The lid of a laboratory vessel is lifted out by two handles. This part is what the hand closes on.

- It is fixed to the top of an upright round post of 304 steel, 9.5 mm in diameter, whose end face is 37.5 mm above the lid.
- The finished handle's centre line should lie 42 mm above the lid, leaving at least 30 mm for fingers below.
- Lid screws with 18 mm knobs, 21 mm high, stand 65 mm to either side of the post.
- The lid group weighs 93 N. One handle may take all of it for a moment, pulled at its end.
- Wet gloves, steam at 121 °C, ethanol.
- 600 a year.

A T-shaped grip needs only one post, and fingers close on both sides of it. The bar is 304, the post's own steel, so the two can be TIG-welded and passivated together.

It is turned from 15 mm round, 78 mm long, with 1.2 mm chamfers so that no edge meets the glove. With its axis at 42 mm, 34.5 mm stays free beneath, and its ends stop well short of the knobs.

A flat-bottomed seat, 9.6 mm in diameter, is milled into one side with its floor 4.5 mm from the axis. That floor lands on the post's end at 37.5 mm and sets the height. The seat is 3 mm deep at the crown and 1.3 mm at its shallowest, so it holds the post square during welding. It also helps the joint when 93 N at the bar's end tips it with 93 × 39 = 3.6 N m.

CAD program (build123d, mm):

```python
"""Handle bar. Along z, with the post's seat toward +x."""

from build123d import *

BAR_D, BAR_LENGTH, BAR_Z = 15, 78, 42
POST_D = 9.5
POST_LENGTH = 37.5


def turned(*points, mode=Mode.ADD):
    """Revolves an outline of (diameter, z) points about the z axis."""
    corners = [(d / 2, 0, z) for d, z in dict.fromkeys(points)]
    revolve(Face(Wire.make_polygon(corners)), Axis.Z, mode=mode)


def step(d, z0, z1, low=0, high=0):
    """A diameter from z0 to z1, with chamfers at its low and high end."""
    turned((0, z0), (d - 2 * low, z0), (d, z0 + low), (d, z1 - high), (d - 2 * high, z1), (0, z1))


with BuildPart() as bar:
    step(BAR_D, -BAR_LENGTH / 2, BAR_LENGTH / 2, 1.2, 1.2)
    with BuildSketch(Plane.YZ.offset(BAR_Z - POST_LENGTH)):
        Circle((POST_D + 0.1) / 2)
    extrude(amount=BAR_D, mode=Mode.SUBTRACT)

result = bar.part
```
